A drone's arm tubes are held at the root in split clamps, and this is the lower half. There are eight in each aircraft, 4,000 a year.

Take the tube's axis as datum. The tube is carbon with a 1.5 mm wall, 40 mm outside, and may be 0.1 mm over or 0.2 mm under. The frame plate's top face lies 23 mm below the axis. The upper half's split face lies 0.4 mm above it.

Two M4 bolts come down through the upper half, 24 mm either side of the axis, and reach 9 mm below it. Two M4 screws come up on the same lines, 9 mm deep from the plate. Bolts are set to 2 N m, about 2.5 kN each.

In flight the tube pushes down with 1.8 kN at one clamp and pulls up with 2.0 kN at the other. The halves must never bottom on each other. Spray mist may reach the part.

The seat must match a tube that varies by tenths, so I mill it from 6061-T6, then tumble and anodise it.

The split face lies 0.4 mm below the axis. With the upper half that leaves a 0.8 mm split, so the bolts squeeze the tube and not the metal.

One tapped M4 hole on each side runs right through. The clamp bolt uses its top and the plate screw its bottom, with about 5 mm between their ends. Separate holes would need a wider block.

The block is 58 mm wide and 14 mm along the tube. That leaves 3 mm outside each hole, 2 mm between hole and seat at the split, and 3 mm under the tube. Two bolts at 2.5 kN press the tube with 5,000 / (40 x 14) = 9 MPa. Round its 1.5 mm wall that makes 2,500 / (1.5 x 14) = 119 MPa of compression. Carbon takes about 200 MPa even across its fibres, so the tube bears it.

Both clamp positions use the same piece.

CAD program (FreeCAD, mm):

```python
"""Root saddle."""

import FreeCAD as App
import Part
from FreeCAD import Vector

FIXED_D = 40
CLAMP_W = 58
CLAMP_T = 14
CLAMP_PITCH = 48
SADDLE_H = 23
CLAMP_GAP = 0.8  # the bolts take 2 N m; the split stays open on the smallest tube, so that they always squeeze it


def root_clamp(height):
    """Half of a tube clamp; the tube runs along z, the plate lies at +y."""
    clamp = Part.makeBox(CLAMP_W, height - CLAMP_GAP / 2, CLAMP_T, Vector(-CLAMP_W / 2, CLAMP_GAP / 2, -CLAMP_T / 2))
    tube = Part.makeCylinder(FIXED_D / 2, CLAMP_T + 2, Vector(0, 0, -CLAMP_T / 2 - 1))
    return clamp.cut(tube)


saddle = root_clamp(SADDLE_H)
for x in (-CLAMP_PITCH / 2, CLAMP_PITCH / 2):
    saddle = saddle.cut(Part.makeCylinder(4 / 2, SADDLE_H + 2, Vector(x, -1, 0), Vector(0, 1, 0)))

result = saddle
Part.show(result)
```
